Each ball port of a swivel needs a removable closure that also lets grease in. There are four ports in a monitor, so 800 closures a year.

Measured outward from the joint's axis, the port is an M12 × 1 thread through an aluminium wall, from radius 61 to a flat face at 74 mm. In its bottom sits a loose race insert, whose top is at radius 61.5 mm. It has an M3 thread in the middle and a 1.5 mm grease passage.

The closure must hold this insert hard down. Passing balls push it outward with up to about 0.5 kN. The next port is 18 mm away, centre to centre, and both need a spanner. A standard M6 grease nipple, with 5.5 mm of thread, screws into the closure. The outside is hosed down.

The closure must press on the insert, not on the wall, so its length decides everything. The shank is 13 mm long under the head. When its nose touches the insert at 61.5 mm, the head still stands 0.5 mm off the wall's face, and all the tightening goes into the insert.

A head that never seats seals nothing, and a dry thread would let the hose's water into the race. So the M12 thread goes in with a sealing paste, which also parts the stainless from the aluminium and keeps it from seizing. I choose one that stays soft, so that the closure still comes out. It goes on the thread only, and the nose stays clean, to keep paste out of the grease's way.

I turn it from stainless 303, which cuts freely and stands washing. The nose is 8 mm across, narrower than the thread, and a 2 mm relief under the head ends the thread cleanly.

The hexagon is 13 mm across flats and 7 mm high. That is about 15 mm over the corners and leaves 3 mm between neighbouring heads. An M6 thread in the head takes the nipple, and a 3 mm hole runs on through the nose to the insert's own passage.

The model, in FreeCAD:

```python
"""Ball plug. Shuts a ball port, presses its race plug home and carries the grease nipple.
z points outward from the joint's axis; z = 0 is the underside of the head, at radius 74.5."""

import math
import FreeCAD as App
import Part
from FreeCAD import Vector

EDGE = 0.5
LEAD_IN = 1
PITCH = {3: 0.5, 4: 0.7, 5: 0.8, 6: 1, 8: 1.25, 10: 1.5}
DRILL_POINT = 140
BALL_PORT = 9
RACE_PLUG_R = (46, 58, 61.5)
PORT_R = 74
PLUG_D, PLUG_PITCH, PLUG_THREAD, PLUG_HEX, PLUG_HEAD, GREASE_WAY, NIPPLE_THREAD = 12, 1, 11.5, 13, 7, 3, 7.5


def turn(corners):
    """Revolves an outline about the z axis; a corner is (radius, height)."""
    points = [Vector(r, 0, z) for r, z in corners]
    face = Part.Face(Part.makePolygon(points + points[:1]))
    return face.revolve(Vector(0, 0, 0), Vector(0, 0, 1), 360)


def tap_drill(size, depth):
    """Diameter and full depth of the hole under a thread."""
    pitch = PITCH[size]
    return round((size - pitch) * 20) / 20, depth + 2 * pitch


def tapped(top, size, depth):
    core, deep = tap_drill(size, depth)
    point = core / 2 / math.tan(math.radians(DRILL_POINT / 2))
    return turn([
        (0, top + 1), (size / 2, top + 1), (size / 2, top - depth),
        (core / 2, top - depth), (core / 2, top - deep), (0, top - deep - point),
    ])


def hexagon(flats, low, high):
    corner, run = flats * 0.58, flats * 0.08 * math.tan(math.radians(30))
    radius = flats / 2 / math.cos(math.radians(30))
    points = [
        Vector(radius * math.cos(math.radians(a)), radius * math.sin(math.radians(a)), low)
        for a in range(0, 360, 60)
    ]
    nut = Part.Face(Part.makePolygon(points + points[:1])).extrude(Vector(0, 0, high - low))
    return nut.common(turn([(0, low), (corner, low), (corner, high - run), (flats * 0.49, high), (0, high)]))


PLUG_SEAT = PORT_R + EDGE
PLUG_L, PLUG_NOSE_D, PLUG_RELIEF = PLUG_SEAT - RACE_PLUG_R[2], BALL_PORT - 1, 2
PLUG_ROOT_D = PLUG_D - 1.5 * PLUG_PITCH
PLUG_SHANK = [
    (0, -PLUG_L),
    (PLUG_NOSE_D / 2 - EDGE, -PLUG_L),
    (PLUG_NOSE_D / 2, EDGE - PLUG_L),
    (PLUG_NOSE_D / 2, -PLUG_THREAD),
    (PLUG_D / 2, LEAD_IN - PLUG_THREAD),
    (PLUG_D / 2, -PLUG_RELIEF),
    (PLUG_ROOT_D / 2, -PLUG_RELIEF),
    (PLUG_ROOT_D / 2, 0),
    (0, 0),
]

plug = turn(PLUG_SHANK)  # its thread goes in with a soft sealing paste, as the head never seats
plug = plug.fuse(hexagon(PLUG_HEX, 0, PLUG_HEAD)).removeSplitter()
plug = plug.cut(tapped(PLUG_HEAD, 6, NIPPLE_THREAD))
plug = plug.cut(Part.makeCylinder(GREASE_WAY / 2, PLUG_L + 2, Vector(0, 0, -PLUG_L - 1)))

result = plug.removeSplitter()
Part.show(result)
```
